This fork holds a tilting camera under a drone's nose and is itself turned in roll. Datum: the point where the pitch axis (x, left) and roll axis (y, rearward) cross; z up; mm.
- Camera: 23 wide, 17.5 high, y −10.5 to 8, hub faces at x ±13.1. It tilts 35° up and 105° down. A lug on its left side, x 11.6 to 12.8, reaching y 6.2 and 1.9 thick, must be stopped about 4° beyond the upward end.
- Left: pitch motor, 12 across, x 14.5 to 18.9, with a 6 mm rotor reaching inward. Its 7 x 2.8 plug must pass rearward.
- Right: ball bearing 8 x 12 x 2.5 from x −14.5. Two leads, about 1 mm thick, come out of its bore and go rearward.
- End caps with 12 mm spigots at x ±19.6.
- Roll motor face at y 13.9, two M1.6 screws from inside at x ±3.5.
- The carrier's flanges reach over the fork and end the roll both ways by meeting the top of its back, at z 5.5.
- Motors: 2 mN m. Crashes are the real load. 60,000 a year.

Motor torque is tiny, so crashes choose the material: PC-ABS, moulded in one piece so that both pitch bearings stay in line.

Each arm ends in a round pod 14.4 mm across, with a bore for motor or bearing and a floor 1.1 mm thick. The left floor has a 7 mm hole for the rotor. The right one is open to 10.6 mm, so its shoulder touches only the bearing's outer ring. The gap between the pods leaves about 0.3 mm beside each camera hub.

The back is 11 mm high, to suit the roll stops. A pocket 1.4 mm deep sinks the roll motor's screw heads out of the camera's way. A rib inside the left arm catches the lug. Without draft over its free length of 8.4 mm, this rib would drag in the mould. Its top, inner side and underside therefore have 0.6°, so that each stands 0.09 mm further out at the back than at the front end. The lug meets it 3.8° beyond the upward end.

For the wires, the left arm has a tunnel that passes the plug. The right one has an open groove, so the camera's leads are laid in from the side. The mould parts through the pods' axis, a slide forms each bore, and the arms lean 3° where the halves shut.

CAD program (FreeCAD, mm):

```python
"""Gimbal yoke."""

import FreeCAD as App
import Part
from FreeCAD import Vector
from math import cos, radians, sin, tan

SIDES = (1, -1)  # left, right
DRAFT = 1.0
FINE_DRAFT = 0.6
SHUT_OFF = 3  # lean of the edges along which the halves of a mould shut on each other
FAR = 120  # reach of cuts that run right through
M16_CLEAR = 1.8
CAMERA_W = 23
POD_D, POD_BORE, POD_IN, POD_OUT, POD_FLOOR = 14.4, 12, 13.4, 19.6, 14.5
YOKE_H, YOKE_X, YOKE_Y, PLATE_T = 11, 18.6, 12.6, 1.3
DRIVE_HOLES = 3.5
IDLER_D = 12
IDLER_W = 2.5
PITCH_RANGE = (-35, 105)
OVERTRAVEL = 4
PITCH_LUG = (6.2, 0.95)


def outline(x0, x1, y0, y1, radius, z):
    """A rectangle at height z with its corners rounded."""
    if not radius:
        return Part.makePolygon([Vector(x0, y0, z), Vector(x1, y0, z), Vector(x1, y1, z), Vector(x0, y1, z), Vector(x0, y0, z)])
    centres = [(x0 + radius, y0 + radius, 180), (x1 - radius, y0 + radius, 270),
               (x1 - radius, y1 - radius, 0), (x0 + radius, y1 - radius, 90)]
    arcs = [Part.makeCircle(radius, Vector(x, y, z), Vector(0, 0, 1), angle, angle + 90) for x, y, angle in centres]
    edges = []
    for i, arc in enumerate(arcs):
        edges += [Part.makeLine(arcs[i - 1].Vertexes[-1].Point, arc.Vertexes[0].Point), arc]
    return Part.Wire(edges)


def rect(x0, x1, z0, z1, radius=0):
    return x0, x1, z0, z1, radius


def centred(w, h, radius=0):
    return rect(-w / 2, w / 2, -h / 2, h / 2, radius)


def along_y(sketch, start, end, draft):
    """The rectangle in x, z drawn out from start to end along y. It narrows by the draft on its way."""
    x0, x1, z0, z1, radius = sketch
    inset = abs(end - start) * tan(radians(draft))
    first = outline(x0, x1, z0, z1, radius, -start)
    last = outline(x0 + inset, x1 - inset, z0 + inset, z1 - inset, radius - inset if radius else 0, -end)
    return Part.makeLoft([first, last], True, True).rotated(Vector(0, 0, 0), Vector(1, 0, 0), 90)


def peg_x(d, start, end, draft=0):
    """A round boss or hole, d across at start."""
    length = abs(end - start)
    base, direction = Vector(start, 0, 0), Vector(1 if end > start else -1, 0, 0)
    if draft:
        return Part.makeCone(d / 2, d / 2 - length * tan(radians(draft)), length, base, direction)
    return Part.makeCylinder(d / 2, length, base, direction)


def shut(height):
    """How far an edge on which the mould shuts leans over that height."""
    return height * tan(radians(SHUT_OFF))


def yoke_tunnels():
    """On the left a tunnel that passes the pitch motor's plug of 7 x 2.8; on the right a groove into which the camera's leads are laid, and coring beside it"""
    rear, groove = YOKE_Y + PLATE_T, POD_FLOOR + IDLER_W + 0.2
    return [along_y(rect(POD_IN + 1.1, YOKE_X - 0.85, -3.9, 3.9, 0.3), rear, POD_BORE / 2 - 1.6, FINE_DRAFT),
            along_y(rect(-FAR / 4, -groove, -1.15, 1.15), rear, POD_BORE / 2 - 1, FINE_DRAFT),
            along_y(rect(1.1 - groove, -POD_IN - 1.15, -3.9, 3.9, 0.3), rear, POD_D / 2, FINE_DRAFT)]


def yoke_gap():
    return along_y(centred(2 * POD_IN + 0.15, POD_D + 2), -POD_D / 2 - 1, YOKE_Y - 1.4, FINE_DRAFT)


def pod_bore(side):
    return peg_x(POD_BORE + 0.16, side * POD_OUT, side * POD_FLOOR, FINE_DRAFT)


def pod_hole(side):
    """In the pod's floor. On the right it leaves a shoulder for the bearing's outer ring only."""
    return peg_x(7 if side > 0 else IDLER_D - 1.4, side * POD_FLOOR, side * (POD_IN - 0.3))


def drive_holes(start, end, d):
    return [Part.makeCylinder(d / 2, end - start, Vector(side * DRIVE_HOLES, start, 0), Vector(0, 1, 0)) for side in SIDES]


def make_gimbal_yoke():
    rear, (reach, half), up = YOKE_Y + PLATE_T, PITCH_LUG, radians(OVERTRAVEL - PITCH_RANGE[0])
    taper = shut(rear - 0.5)
    yoke = along_y(centred(2 * (YOKE_X + 0.1 + taper), YOKE_H + 2 * taper, 2.5), 0.5, rear, SHUT_OFF)  # the mould shuts along its arms
    yoke = yoke.makeFillet(0.6, [e for e in yoke.Edges if e.CenterOfMass.y > rear - 0.01])
    yoke = yoke.multiFuse([peg_x(POD_D, side * (POD_IN - 1), side * POD_OUT) for side in SIDES]).removeSplitter()
    yoke = yoke.cut(yoke_gap())
    yoke = yoke.cut(along_y(centred(2 * POD_IN - 2.4, YOKE_H - 2.2, 1), YOKE_Y - 1.4, YOKE_Y, DRAFT)).removeSplitter()
    # The pitch motor sits in the left pod, over the rib that stops the camera's lug; the ball bearing sits in the right
    rib = along_y(rect(CAMERA_W / 2 + 0.4, POD_IN + 0.5, 0.1 - YOKE_H / 2, -reach * sin(up) - half * cos(up)), 2.8, YOKE_Y - 1, -FINE_DRAFT)  # widens to the back, to leave the mould
    yoke = yoke.fuse(rib).removeSplitter()
    for side in SIDES:
        yoke = yoke.cut(pod_bore(side)).cut(pod_hole(side))
    for hole in yoke_tunnels() + drive_holes(YOKE_Y, rear, M16_CLEAR):
        yoke = yoke.cut(hole)
    return yoke.removeSplitter()


result = make_gimbal_yoke()
Part.show(result)
```
